Each front arm of a field tractor is a box tube that swings on a pivot. A pair of cheeks, one on each side, joins the tube to the pivot's boss. Design the cheek. Stations are measured along the arm from the pivot's axis.

- Tube: 114.3 wide, 203.2 high, 5.9 mm wall, outside corners of 10 mm radius. It starts at station 75.
- Boss: a steel cylinder 69.85 mm in diameter that passes through both cheeks and is welded to them.
- The arm swings between two walls 160 mm apart. A third wall stands 130 mm behind the pivot.
- Load on one cheek: up to 80 kN along the arm, from the lift cylinder and from side scrub at the wheel.
- Mud, rain, and changing load on every bump.
- 80 a year.

Between the tube's side and the frame wall there are 22.8 mm, so a flat plate lapped on the tube suits the space. At 12.7 mm thick it leaves 10 mm to the wall. The material is laser-cut S355, painted after welding.

The weakest section is across the boss hole. The plate is about 130 mm high there, less 70 mm for the hole, which leaves 60 × 12.7 = 760 mm². At 80 kN that is 105 MPa, without counting the boss.

Over the tube the cheek is 167 mm high. The flat part of the tube's side is 183 mm high, but the long welds lie outside the cheek's edges, and beside a cheek of that height they would land on the tube's rounded corners. So the cheek stops 8 mm short of the flat's end at each long edge, which leaves room for 6 mm fillets on the flat. It ends in a rounded point at station 250. A square end would put a weld straight across a 5.9 mm wall, where the stress jumps. The point lets the load pass into the tube gradually.

Behind the pivot the plate is rounded and ends at 62 mm, well clear of the rear wall.

The model, in build123d:

```python
"""Root cheek."""

import math
from collections import namedtuple
from build123d import *

T13 = 12.7
WELD_FIT = 0.15
Tube = namedtuple("Tube", "w h wall r")
BOSS_D = 69.85
SLEEVE = Tube(114.3, 203.2, 5.9, 10)
SLEEVE_AT = (75, 590)
ROOT_LENGTH = 260
WELD_ROOM = 8  # flat tube wall beside each long edge, for a 6 mm fillet


def bends(corners, closed=True):
    """For each corner: where its arc starts, its middle, where it ends, and the signed turn in degrees."""
    out = []
    for k, (u, v, r) in enumerate(corners):
        here = Vector(u, v)
        if not closed and k in (0, len(corners) - 1):
            out.append((here, here, here, 0))
            continue
        a, b = (here - Vector(corners[k - 1][:2])).normalized(), (Vector(corners[(k + 1) % len(corners)][:2]) - here).normalized()
        turn = math.atan2(a.cross(b).Z, a.dot(b))
        run = r * abs(math.tan(turn / 2))
        out.append((here - a * run, here + (b - a).normalized() * r * (1 / math.cos(turn / 2) - 1) if r else here, here + b * run, math.degrees(turn)))
    return out


def outline(corners):
    """The face inside corners (u, v) or (u, v, radius)."""
    arcs = bends([(*c, 0)[:3] for c in corners])
    edges = []
    for (start, middle, end, _), following in zip(arcs, arcs[1:] + arcs[:1]):
        if (end - start).length > 1e-6:
            edges.append(Edge.make_three_point_arc(start, middle, end))
        if (following[0] - end).length > 1e-6:
            edges.append(Edge.make_line(end, following[0]))
    return Face(Wire(edges))


def pierce(d, *points):
    """Round holes in the sketch that is being drawn."""
    with Locations(*points):
        Circle(d / 2, mode=Mode.SUBTRACT)


half = SLEEVE.h / 2 - SLEEVE.r - WELD_ROOM
with BuildPart() as cheek:
    with BuildSketch():
        add(outline([(-62, -50, 45), (SLEEVE_AT[0], -half, 60), (ROOT_LENGTH - 80, -half, 20), (ROOT_LENGTH, 0, 25), (ROOT_LENGTH - 80, half, 20), (SLEEVE_AT[0], half, 60), (-62, 50, 45)]))
        pierce(BOSS_D + WELD_FIT, (0, 0))
    extrude(amount=T13 / 2, both=True)

result = cheek.part
```
